Each side of a small tilting camera cradle is a sandwich of two flat side plates, 10 mm apart, which together carry about 4.3 N at 3 g; 160 plates are needed a year. From the tilt axis, where a 4 mm shaft passes, the plates hold a pivot hub, 18 x 22 mm, by M2.5 bolts 7 mm above and below, and a tube clamp by M2.5 bolts 5 mm either side of the centreline and 34.5 mm below. A 15.9 mm cross tube passes 47 mm below the axis, a 2.5 mm stop pin passes through one outer plate 6.2 mm to one side of the axis, and the yoke begins 8 mm outboard of the outer faces of hub and clamp. The camera tilts until it looks straight down, which swings the tube up level behind the axis; from 34 mm behind the axis the yoke's inner edge curves inward, at a radius of 76 mm.

With so little load, weight matters more than strength, since a tilt motor has to swing these plates. I use 2 mm phenolic laminate, about half as dense as aluminium. With the plates 10 mm apart, a sideways force of 4.3 N at the tube becomes 4.3 x 47 / 12 = 17 N of push and pull in the pair, so thin sheet is enough. Beside the axis, the outer plate stays 6 mm from the yoke. With the camera straight down, the plate's end reaches 47 + 12.5 = 59.5 mm back, which is 25.5 mm behind the centre of the yoke's bend and 76 - 6 = 70 mm to its side. That leaves 76 - √(70² + 25.5²) = 1.5 mm, so the plate still clears, but its end can't grow.

The outline is 22 mm wide at the top, to cover the hub, and ends in a 12.5 mm radius round the tube. That leaves a rim of 4.4 mm. The tube's hole has 0.3 mm of play, because the clamp does the gripping. A 12 mm hole between hub and clamp takes out weight.

All holes and the edge are routed from flat sheet. Both the shaft's hole and the pin's clear by 0.2 mm, so the hub alone locates them.

The model, in CadQuery:

```python
"""Cheek."""

import math
import cadquery as cq

SHEET = 2
CLEAR_M25 = 2.7
TILT_STOP_R = 6.2
PIVOT_D = 4
CHEEK_W = 22
CRADLE_DROP = 47
HUB_BOLTS, LUG_BOLTS, LUG_RISE = 14, 10, 12.5
CROSS_D = 15.875
COLLAR_R = 11

CHEEK_BOLTS = [(0, HUB_BOLTS / 2), (0, -HUB_BOLTS / 2), (-LUG_BOLTS / 2, LUG_RISE - CRADLE_DROP), (LUG_BOLTS / 2, LUG_RISE - CRADLE_DROP)]


def make_cheek():
    corner = CHEEK_W / 2 - 4
    corner_r = 4
    collar_r = COLLAR_R + 1.5

    # the straight flanks touch the collar and the corners at this angle
    rise = corner + CRADLE_DROP
    flank = math.atan2(rise, corner) - math.acos((collar_r - corner_r) / math.hypot(corner, rise))
    middle = (flank + math.pi / 2) / 2

    collar_x = collar_r * math.cos(flank)
    collar_y = -CRADLE_DROP + collar_r * math.sin(flank)
    flank_x = corner + corner_r * math.cos(flank)
    flank_y = corner + corner_r * math.sin(flank)
    middle_x = corner + corner_r * math.cos(middle)
    middle_y = corner + corner_r * math.sin(middle)
    top = corner + corner_r

    return (
        cq.Workplane("XY")
        .moveTo(collar_x, collar_y)
        .lineTo(flank_x, flank_y)
        .threePointArc((middle_x, middle_y), (corner, top))
        .lineTo(-corner, top)
        .threePointArc((-middle_x, middle_y), (-flank_x, flank_y))
        .lineTo(-collar_x, collar_y)
        .threePointArc((0, -CRADLE_DROP - collar_r), (collar_x, collar_y))
        .close()
        .pushPoints([(0, 0)])
        .circle(PIVOT_D / 2 + 0.1)
        .pushPoints([(0, -CRADLE_DROP)])
        .circle(CROSS_D / 2 + 0.15)
        .pushPoints([(0, -20)])
        .circle(6)
        .pushPoints(CHEEK_BOLTS + [(TILT_STOP_R, 0)])
        .circle(CLEAR_M25 / 2)
        .extrude(SHEET / 2, both=True)
    )


result = make_cheek()
```
